The iron of a two-pole, 60 Hz, 20 kW alternator surrounds a rotor 142 mm across and 190 long at 3600 rpm, and carries two 120 V windings of 28 turns each, with 15 mm² conductors, besides an auxiliary winding of 28 thinner turns. It sits in a rolled steel shell of 275.16 bore, slid in from one end up to a stop, and a 5 mm pin through the shell, 39 from the stopped end and reaching 6.6 inside the bore, must keep it from turning although its angle may be off by 0.7 at the bore. Cooling air has to pass lengthwise between iron and shell, the output should be free of slot ripple, and 20,000 are needed a year.

Alternating flux calls for thin sheet, so the core is a stack of stamped M400-50A laminations, interlocked in the die.

The bore of 144 leaves a 1 mm gap. Of 36 slots, 28 take the main windings: 112 coil sides, four to a slot. Eight take the auxiliary one. Slots are 7 wide and reach to radius 97, leaving 36 of yoke under the air ducts. With 0.021 Wb a pole, half of it through 36 x 190 mm, the yoke runs at about 1.5 T, an estimate to be tested.

Each lamination is turned a little on the last, one slot pitch over the stack, against ripple.

Outside, 23 ducts of 24 x 4.5 pass the air. The lands between them press into the shell with 0.18 of interference. The last 6 mm are stepped down so that the core enters straight. A keyway 6.5 wide replaces the 24th duct. It slants with the stack, and so gives the pin 0.73 each way, just over the 0.7 asked.

The model, in CadQuery:

```python
"""Stator core, along x on the shaft's axis; its stopped end, which is the drive end, lies at x = -130."""

from math import sqrt
import cadquery as cq

GAUGE_10 = 3.42
SHELL_R = 141
SHELL_T = GAUGE_10
SHELL_IN = SHELL_R - SHELL_T
CORE_PIN_X = -169
CORE_PIN_ANGLE = 225
CORE_PIN_L = 10
CORE_KEYWAY = 6.5  # the pin is tight in the shell, and finds this keyway wherever the press leaves the core
CORE_X = (-320, -130)
CORE_FIT = 0.18
STATOR_BORE = 144
CORE_PILOT = ((6, 0.2), (3, 0.8))
SLOTS = 36
SLOT_W = 7
SLOT_R = (74, 97)
SLOT_MOUTH = 3
SKEW = 360 / SLOTS  # the stator's stack is twisted by one slot, which keeps the slot ripple out of the output
CORE_DUCTS, CORE_DUCT_W, CORE_DUCT_H = 24, 24, 4.5  # lead the cooling air between core and shell
LINER_X = (CORE_X[0] - 4, CORE_X[1] + 4)


def skewed(profile, angles):
    """Extrudes a profile along x with the stator's twist, once at each angle; each lies as drawn at the core's drive end."""
    turn = lambda x: SKEW * (x - CORE_X[1]) / (CORE_X[1] - CORE_X[0])
    start, end = LINER_X
    solid = profile.twistExtrude(end - start, turn(end) - turn(start), combine=False).solids().val()
    return cq.Workplane().newObject([solid.rotate((0, 0, 0), (1, 0, 0), turn(start) + a) for a in angles])


duct_r = SHELL_IN - CORE_DUCT_H
duct_edge = sqrt(duct_r**2 - (CORE_DUCT_W / 2) ** 2)
duct = (
    cq.Workplane("YZ", origin=(LINER_X[0], 0, 0))
    .moveTo(SHELL_R, -CORE_DUCT_W / 2)
    .lineTo(SHELL_R, CORE_DUCT_W / 2)
    .lineTo(duct_edge, CORE_DUCT_W / 2)
    .threePointArc((duct_r, 0), (duct_edge, -CORE_DUCT_W / 2))
    .close()
)
slot = (
    cq.Workplane("YZ", origin=(LINER_X[0], 0, 0))
    .moveTo(STATOR_BORE / 2 - 1, -SLOT_MOUTH / 2)
    .lineTo(SLOT_R[0], -SLOT_MOUTH / 2)
    .lineTo(SLOT_R[0], -SLOT_W / 2)
    .lineTo(SLOT_R[1] - SLOT_W / 2, -SLOT_W / 2)
    .threePointArc((SLOT_R[1], 0), (SLOT_R[1] - SLOT_W / 2, SLOT_W / 2))
    .lineTo(SLOT_R[0], SLOT_W / 2)
    .lineTo(SLOT_R[0], SLOT_MOUTH / 2)
    .lineTo(STATOR_BORE / 2 - 1, SLOT_MOUTH / 2)
    .close()
)
key_r = (SHELL_R - CORE_PIN_L - 2, SHELL_R + CORE_PIN_L + 2)
keyway = (
    cq.Workplane("YZ", origin=(LINER_X[0], 0, 0))
    .moveTo(key_r[1], -CORE_KEYWAY / 2)
    .lineTo(key_r[0] + 1, -CORE_KEYWAY / 2)
    .tangentArcPoint((-1, 1))
    .lineTo(key_r[0], CORE_KEYWAY / 2 - 1)
    .tangentArcPoint((1, 1))
    .lineTo(key_r[1], CORE_KEYWAY / 2)
    .close()
)

pin_angle = CORE_PIN_ANGLE + SKEW * (CORE_X[1] - CORE_PIN_X) / (CORE_X[1] - CORE_X[0])
slot_angles = [360 * i / SLOTS for i in range(SLOTS)]
duct_angles = [360 * (i + 0.5) / CORE_DUCTS for i in range(CORE_DUCTS)]
duct_angles = [a for a in duct_angles if abs(a - pin_angle) > 180 / CORE_DUCTS]  # the keyway takes the place of one

core = (
    cq.Workplane("YZ", origin=(CORE_X[0], 0, 0))
    .circle(SHELL_IN + CORE_FIT / 2)
    .circle(STATOR_BORE / 2)
    .extrude(CORE_X[1] - CORE_X[0])
)
for long, under in CORE_PILOT:
    core = core.cut(
        cq.Workplane("YZ", origin=(CORE_X[1] - long, 0, 0))
        .circle(SHELL_R)
        .circle(SHELL_IN + (CORE_FIT - under) / 2)
        .extrude(long)
    )
core = core.cut(skewed(duct, duct_angles))
core = core.cut(skewed(slot, slot_angles))
core = core.cut(skewed(keyway, [pin_angle]))  # keyway for the pin

result = core
```
